- Carries a motor's power receptacle above the frame and encloses the wiring under it, to IP65.
- Datum: the receptacle's axis, on the frame's flat top. The flat is 52 mm wide and ends 22.5 mm behind the axis.
- Receptacle: flange 44.5 mm square, holes 34.9 mm apart, body 32 mm across. Its solder cups reach 13 mm below the flange.
- Frame: four M3 threads, also 34.9 mm apart. A window for the leads, 22 mm long and 23 wide, has its middle 5 mm behind the axis.
- An M4 earth screw with an 8 mm terminal stands 19 mm ahead of the axis and must be inside.
- Leads are 3.2 mm thick; the earth lead makes a loop under the cups.
- The part itself must be earthed through the frame.
- At most 45 mm high. Washed-down robot cell, 40 °C.
- 6,000 a year.

A hollow, tapered box with an open foot suits die casting, and 6,000 a year pays for the die. It is A380 with 3 mm walls; only its two end faces and the gasket's recess are milled.

The height is 32 mm. With a gasket under the receptacle that leaves 19.8 mm between frame and solder cups for the leads and the earth loop. The foot reaches 28 mm forward to take in the earth screw, but only 22.5 mm back, flush with the frame's end. It is 51 mm wide and stays on the flat. The top narrows to 43.5 mm square under the receptacle.

Long M3 screws clamp receptacle and block to the frame together. Inside, webs form a cross that walls the screws off from the leads, so water along a thread can't reach them.

The gasket lies in a recess 0.8 mm deep, which squeezes 1 mm rubber by a fifth. The four corners stay proud and bear on bare metal, and that earths the block.

CAD program (CadQuery, mm):

```python
"""Connector block."""

import math
import cadquery as cq

STOCK = 0.6
POWER = dict(flange=44.5, thick=3.2, holes=34.9, hole=3.7, thread=38.1, nose=35.6, bore=33.2, high=20.6, back=32)
GASKET_FITTED = 0.8
BLOCK_H, BLOCK_FOOT, BLOCK_TOP, BLOCK_CORNER = 32, (-22.5, 28, 25.5), (-21.75, 21.75, 21.75), 3.5
BLOCK_WALL, BLOCK_ROOF, BLOCK_HOLE, BLOCK_ARM, BLOCK_WEB, BLOCK_POCKET = 3, 4, 33, 12, 2, 25
GASKET_BED = BLOCK_ARM + BLOCK_WEB + 0.2  # half width of the gasket's recess; the corners stand on the bare frame, which earths the block
CLEAR = {2.5: 2.9, 3: 3.4, 4: 4.5, 6: 6.6}


def square_of(side):
    return [(x * side / 2, y * side / 2) for x, y in ((1, 1), (-1, 1), (-1, -1), (1, -1))]


def lean(height, angle):
    return height * math.tan(math.radians(angle))


def outline(points, z):
    """A closed sketch through (x, y, corner radius) at a height."""
    corners = [p[:2] for p in points]
    area = sum(a[0] * b[1] - a[1] * b[0] for a, b in zip(corners, corners[1:] + corners[:1]))
    if area < 0:
        corners = corners[::-1]
    sketch = cq.Sketch().polygon([*corners, corners[0]])
    for x, y, radius in points:
        sketch = sketch.reset().vertices(cq.selectors.NearestToPointSelector((x, y, 0))).fillet(radius)
    return sketch.reset().moved(cq.Location((0, 0, z)))


def block_sizes(z):
    """Rear, front and half width of the connector block at a height."""
    return [a + (b - a) * z / BLOCK_H for a, b in zip(BLOCK_FOOT, BLOCK_TOP)]


def block_outline(z):
    rear, front, half = block_sizes(z)
    return outline([(x, y, BLOCK_CORNER) for x, y in ((rear, -half), (front, -half), (front, half), (rear, half))], z)


def block_room(z):
    """A cross: webs wall the four screws off from the leads."""
    rear, front, half = block_sizes(z)
    rear, front, half, arm = rear + BLOCK_WALL + lean(z, 0.6), front - BLOCK_WALL, half - BLOCK_WALL, BLOCK_ARM - lean(z, 2)
    side = [(rear, arm, 2), (-arm, arm, 4), (-arm, half, 2), (arm, half, 2), (arm, arm, 4), (front, arm, 2)]
    return outline([*side, *[(x, -y, r) for x, y, r in side[::-1]]], z)


def block_pocket(z, corner):
    """Cored round the screw at that corner."""
    rear, front, half = block_sizes(z)
    web, x, y = BLOCK_ARM + BLOCK_WEB + lean(z, 1), (front if corner[0] > 0 else -rear) - BLOCK_WALL, half - BLOCK_WALL
    return outline([(math.copysign(u, corner[0]), math.copysign(v, corner[1]), 1.8) for u, v in ((web, web), (x, web), (x, y), (web, y))], z)


def block_core():
    core = (
        cq.Workplane("XY")
        .placeSketch(block_room(-STOCK), block_room(BLOCK_H - BLOCK_ROOF))
        .loft(ruled=True)
        .faces(">Z")
        .edges()
        .fillet(1)
    )
    for corner in square_of(POWER["holes"]):
        pocket = (
            cq.Workplane("XY")
            .placeSketch(block_pocket(-STOCK, corner), block_pocket(BLOCK_POCKET, corner))
            .loft(ruled=True)
        )
        core = core.union(pocket)
    return core


roof_hole = cq.Workplane(
    obj=cq.Solid.makeCone(BLOCK_HOLE / 2, BLOCK_HOLE / 2 + 0.3, BLOCK_ROOF + STOCK, pnt=cq.Vector(0, 0, BLOCK_H - BLOCK_ROOF))
)
gasket_arm = cq.Workplane("XY").box(4 * BLOCK_FOOT[1], 2 * GASKET_BED, GASKET_FITTED, centered=(True, True, False))
gasket_bed = gasket_arm.union(gasket_arm.rotate((0, 0, 0), (0, 0, 1), 90))
screw_holes = cq.Workplane("XY").pushPoints(square_of(POWER["holes"])).circle(CLEAR[3] / 2).extrude(BLOCK_H)

block = (
    cq.Workplane("XY")
    .placeSketch(block_outline(0), block_outline(BLOCK_H))
    .loft(ruled=True)
    .cut(block_core())
    .cut(roof_hole)
    .cut(gasket_bed)
    .cut(screw_holes)
)

result = block
```
